The pedestal under our robot arm has four upright posts, 80 mm square, at the corners of a 260 mm square. They are 790 mm long between welded end plates. We want a ring of four equal members at mid-height, one between each pair of posts, to stiffen the pedestal against twisting. That is 600 a year.

At the arm's peak turning torque, each post head is pushed 1.2 kN sideways along each face. The member's ends then each take 0.47 kN m of bending in the upright plane.

One of the four also carries a cable clamp, 76 x 30 mm and 24 mm thick, held by a single M6 x 30 screw at the member's middle. The clamp's seat must be flush with the posts' inner faces, 90 mm from the pedestal's axis. Make all four alike. They stand indoors, inside a casing.

Twisting makes the posts bend in an S, and at mid-height they lean most. A member that is stiff in bending holds them upright there and can cut the sway toward a quarter. A thin flat bar would only keep the posts apart.

I use S235 hollow section, 80 x 80 x 5 mm, as deep as the posts are wide. The 0.47 kN m puts about 14 MPa on its section modulus of 34,200 mm3, so stiffness decides the size and strength does not. Its inner face falls flush with the posts, as the clamp needs.

The gap between posts is 260 - 80 = 180 mm, and the tube is sawn square to that length for welding. One M6 thread goes through the wall at the middle of one face. The screw reaches 6 mm past the clamp, so it uses all 5 mm of the wall. All four pieces get the hole, so each fits any of the four places, but it must be welded with the hole toward the pedestal's axis.

The model, in build123d:

```python
"""Tie: one member of the ring. It lies along x from 0, with z up; the pedestal's axis is at x = 90, y = 130, and the threaded face, y = 40, looks toward it."""

import math
from collections import namedtuple
from build123d import *

FAR = (0, 1, 0)
FRONT = (-1, 0, 0)
BACK = (1, 0, 0)
BASE_FACE = 930
TUBE, TUBE_WALL, TUBE_CORNER, DECK_THICK = 80, 5, 6, 6
DECK_TOP = TUBE + DECK_THICK
SKID_FRONT, WING_BACK, SKID_BACK = -745, -480, 835
SKID_HALF, WING_HALF = 410, 675
FORK_WIDE, FORK_AT = 160, (-177, 295)
POST_AT = 130
PLATE_THICK = 15
MOUNT_THICK = 24.5
HEAD_TOP = BASE_FACE - MOUNT_THICK
POST_LENGTH = HEAD_TOP - DECK_TOP - 2 * PLATE_THICK
PITCH = {3: 0.5, 4: 0.7, 5: 0.8, 6: 1, 8: 1.25, 10: 1.5, 12: 1.75, 14: 2, 16: 2}
DRILL_POINT = 140
CUT, KEEP = Mode.SUBTRACT, Mode.INTERSECT


def grid(wide, high, x=0, y=0):
    """The corners of a rectangle, anticlockwise; the ends of a line if one side is 0."""
    return list(dict.fromkeys((x + p * wide / 2, y + q * high / 2) for p, q in ((-1, -1), (1, -1), (1, 1), (-1, 1))))


def facing(out, x=0, y=0, z=0):
    """A work plane that looks along out."""
    return Plane((x, y, z), x_dir=FAR if out in (FRONT, BACK) else BACK, z_dir=out)


def joined(arcs):
    """A face inside arcs (start, middle, end) that straight lines join."""
    edges = []
    for (a, middle, b), following in zip(arcs, arcs[1:] + arcs[:1]):
        if (a - b).length > 1e-6:
            edges.append(Edge.make_three_point_arc(a, middle, b))
        if (b - following[0]).length > 1e-6:
            edges.append(Edge.make_line(b, following[0]))
    face = Face(Wire(edges))
    return face if face.normal_at().Z > 0 else -face


def rounded_corner(before, corner, after, radius):
    u, v = (before - corner).normalized(), (after - corner).normalized()
    if not radius:
        return corner, corner, corner
    half = math.radians(u.get_angle(v)) / 2
    back = radius / math.tan(half)
    return corner + u * back, corner + (u + v).normalized() * (radius / math.sin(half) - radius), corner + v * back


def outline(corners):
    """A sketch through corners (x, y) or (x, y, radius)."""
    points = [Vector(*c[:2]) for c in corners]
    return joined([rounded_corner(points[k - 1], points[k], points[(k + 1) % len(points)], c[2] if len(c) > 2 else 0) for k, c in enumerate(corners)])


def rectangle(wide, high, radius=0, x=0, y=0):
    return outline([(*c, radius) for c in grid(wide, high, x, y)])


def prism(sketch, plane, start, end, mode=Mode.ADD, taper=0):
    """Extrudes a sketch between two heights over a work plane."""
    if end < start:
        return extrude(plane.offset(start) * -sketch, start - end, taper=taper, mode=mode)
    return extrude(plane.offset(start) * sketch, end - start, taper=taper, mode=mode)


Holes = namedtuple("Holes", "kind plane spots d depth through pitch head sunk above lead full", defaults=(False, 0, 0, 0, 0, 0, False))


def tapped(plane, spots, m, depth, through=False, pitch=0):
    return Holes("tap", plane, spots, m, depth, through, pitch or PITCH[m])


def drill_size(h):
    return {"tap": round(h.d - h.pitch + 0.01, 1), "ream": round(h.d - 0.2, 1)}.get(h.kind, h.d)


def drill_depth(h):
    """How deep the drill's full diameter goes."""
    return h.depth + (0 if h.through else 3 * h.pitch if h.kind == "tap" else 1.5)


def hole_profile(h):
    mouth = [(h.d, h.above)]
    if h.head:
        mouth = [(h.head, h.above), (h.head, -h.sunk), (h.d, -h.sunk)]
    if h.lead:
        mouth = [(h.d + 2 * h.lead, 0), (h.d, -h.lead)]
    floor = [(0, -h.depth - (h.kind == "sink") * h.d / 2 / math.tan(math.radians(59)))]
    if h.kind in ("tap", "ream") and not h.through:
        pilot, deep = drill_size(h), drill_depth(h)
        floor = [*([(h.d, -deep)] if h.full else [(pilot, -h.depth), (pilot, -deep)]), (0, -deep - pilot / 2 / math.tan(math.radians(DRILL_POINT / 2)))]
    return [(0, h.above), *mouth, *[(h.d, -h.depth)] * (not h.full), *floor]


def machine(features):
    """Cuts each set of holes into the part that is being built."""
    for h in features:
        tool = Solid.revolve(Plane.XZ * outline([(d / 2, z) for d, z in hole_profile(h)]), 360, Axis.Z)
        with Locations(*at(h.plane, h.spots)):
            add(tool, mode=CUT)


def at(plane, spots, height=0):
    return [plane.location * Pos(x, y, height) for x, y in spots]


Length = namedtuple("Length", "wide long start end", defaults=(0, 0))  # start and end are mitres
FORK_EDGES = [x + s * FORK_WIDE / 2 for x in FORK_AT for s in (-1, 1)]
LENGTHS = {
    "cross_tube": Length(TUBE, 2 * WING_HALF),
    "fork_tube": Length(FORK_WIDE, 2 * SKID_HALF),
    "front_rail": Length(TUBE, FORK_EDGES[0] - SKID_FRONT - TUBE),
    "middle_rail": Length(TUBE, FORK_EDGES[2] - FORK_EDGES[1]),
    "rear_rail": Length(TUBE, SKID_BACK - TUBE / 2 - FORK_EDGES[3], 0, -45),
    "end_rail": Length(TUBE, 2 * SKID_HALF - TUBE, 45, -45),
    "wing_end": Length(TUBE, WING_BACK - SKID_FRONT - 1.5 * TUBE, 0, -45),
    "wing_back": Length(TUBE, WING_HALF - SKID_HALF - TUBE / 2, 0, -45),
    "post": Length(TUBE, POST_LENGTH),
    "tie": Length(TUBE, 2 * POST_AT - TUBE),
}


def sawn_tube(name):
    """Hollow section along x from 0."""
    wide, long, start, end = LENGTHS[name]
    lean = [wide * math.tan(math.radians(a)) for a in (start, end)]
    with BuildPart() as tube:
        prism((rectangle(wide, TUBE, TUBE_CORNER) - rectangle(wide - 2 * TUBE_WALL, TUBE - 2 * TUBE_WALL, TUBE_CORNER - TUBE_WALL)).face(), facing(BACK), -wide, long + wide)
        prism(outline([(-lean[0], -wide), (long - lean[1], -wide), (long + lean[1], wide), (lean[0], wide)]), Plane.XY, -TUBE, TUBE, KEEP)
    return tube.part


TIE_HOLES = dict(clamp=tapped(facing(FAR, POST_AT - TUBE / 2, TUBE / 2), [(0, 0)], 6, TUBE_WALL, True))

with BuildPart() as tie:
    add(sawn_tube("tie"))
    machine(TIE_HOLES.values())

result = tie.part
```
